Datum: the flat rim face of a cast robot wrist body, 188 outside. Distances run outward.
- Clamps a bearing's outer ring into the body and holds a shaft seal.
- The bearing is 156 outside. Its ring ends at −2, in a bore of the same size.
- Twelve M4 threads on a 174 circle, 8.5 deep.
- An O-ring of 2 mm cord lies in a groove in the rim, 159 to 165 diameter and 1.3 deep. It must be squeezed by about a quarter.
- Seal: 145 × 160 × 7, pressed in from outside.
- The next body turns past at 11.5.
- Tilting moment up to 170 N m (15 kg at 0.38 m and 3 g).
- Needs a visible home mark on its rim.
- Weld dust outside, grease inside. 300 a year.

The ring must press on the bearing and not on the casting alone. Its spigot is 2.2 long where the bearing lies 2 deep, so the flange stands 0.2 off the rim until the screws are tightened. Tightened, they leave about 0.16 of that gap over the O-ring, which with the 1.3 groove makes 1.46 for a 2 mm cord: a squeeze of 27%, about the quarter that closes the joint.

The spigot is 155.86 across, which slides into the bore. The outside is 188, flush with the body, and the face ends at 10, so 1.5 stays free to the turning part. The seal sits in a 160 bore, 7 deep, and a 5 mm lip behind it bears on the bearing.

The M4 heads are sunk 5 and have 4.8 of metal under them. The moment adds at most 4 × 170 / (12 × 0.174) = 330 N to a screw, far below its preload of about 4 kN. That preload pulls 9 outside the spigot and tips the flange: at some 0.8 kN a screw, its outer edge closes the gap and rests on the rim. Of the other 3.2 kN, 6.5 / 16 goes to the bearing, which so keeps about 2.1 kN a screw against the moment's 4 × 170 / (12 × 0.156) = 360 N. Tipped by 0.2 in 16, the ring is stressed most at the spigot's end, to about 69,000 × 0.0125 × 6.6 / 77 = 74 MPa, so 6061 is strong enough.

It is turned from tube, drilled, tumbled and painted on its outer faces only: the spigot, the underside, the seal's bore and the screws' counterbores are masked, as paint would fill the spigot's 0.07 of play, and would creep under the heads and slacken the screws. A 3 mm dimple in the rim is the home mark.

The part in CadQuery (millimetres):

```python
"""Bend ring. z runs outward along its axis; the body's rim face, the brief's datum, lies at z = 64."""

from math import radians, tan
import cadquery as cq

CLEARANCES = {3: 3.4, 4: 4.5, 5: 5.5, 6: 6.6, 8: 9, 10: 11, 12: 13.5, 16: 17.5, 20: 22}  # ISO 273, medium
COUNTERBORES = {3: 6, 4: 7.5, 5: 9.5, 6: 11, 8: 14, 10: 17.5, 12: 20, 16: 26}
POINT = tan(radians(31))  # depth of a drill's point, by its radius

REGISTER = 0.07
NIP = 0.2
THIN = 8
BODY_BEARING = 70
LAND = 2.5  # height of a shoulder at a bearing's ring
BODY_SEAL = (7.5, 7)
RIM_R = 94
RIM_FACE = 64
BEND_SEAT = 54
BEND_RING_END = 74

bore_r = BODY_BEARING + THIN - LAND
register_r = BODY_BEARING + THIN - REGISTER
seal_r = BODY_BEARING + LAND + BODY_SEAL[0]

# The half section (r, z), revolved about z
BEND_RING = [
    (bore_r, BEND_SEAT + THIN),
    (register_r - 0.3, BEND_SEAT + THIN),
    (register_r, BEND_SEAT + THIN + 0.3),
    (register_r, RIM_FACE + NIP),
    (RIM_R - 0.5, RIM_FACE + NIP),
    (RIM_R, RIM_FACE + NIP + 0.5),
    (RIM_R, BEND_RING_END - 2),
    (RIM_R - 2, BEND_RING_END),
    (seal_r + 0.5, BEND_RING_END),
    (seal_r, BEND_RING_END - 0.5),
    (seal_r, BEND_RING_END - BODY_SEAL[1]),
    (bore_r, BEND_RING_END - BODY_SEAL[1]),
]
ring = cq.Workplane("XZ").polyline(BEND_RING).close().revolve(360, (0, 0, 0), (0, 1, 0))

# Screw holes; the heads bear 5 below the surface
ring = (
    ring.copyWorkplane(cq.Workplane("XY", origin=(0, 0, BEND_RING_END)))
    .polarArray(87, 15, 360, 12)
    .cboreHole(CLEARANCES[4], COUNTERBORES[4], 5)
)

# One of a pair of dimples that meet where an axis is at home; the drill starts 2 outside the metal
BEND_RING_MARK = (
    cq.Workplane("XY", origin=(-RIM_R - 2, 0, 68.5))
    .polyline([(0, 0), (4 + 1.5 * POINT, 0), (4, 1.5), (0, 1.5)])
    .close()
    .revolve(360, (0, 0, 0), (1, 0, 0))
)

result = ring.cut(BEND_RING_MARK)
```
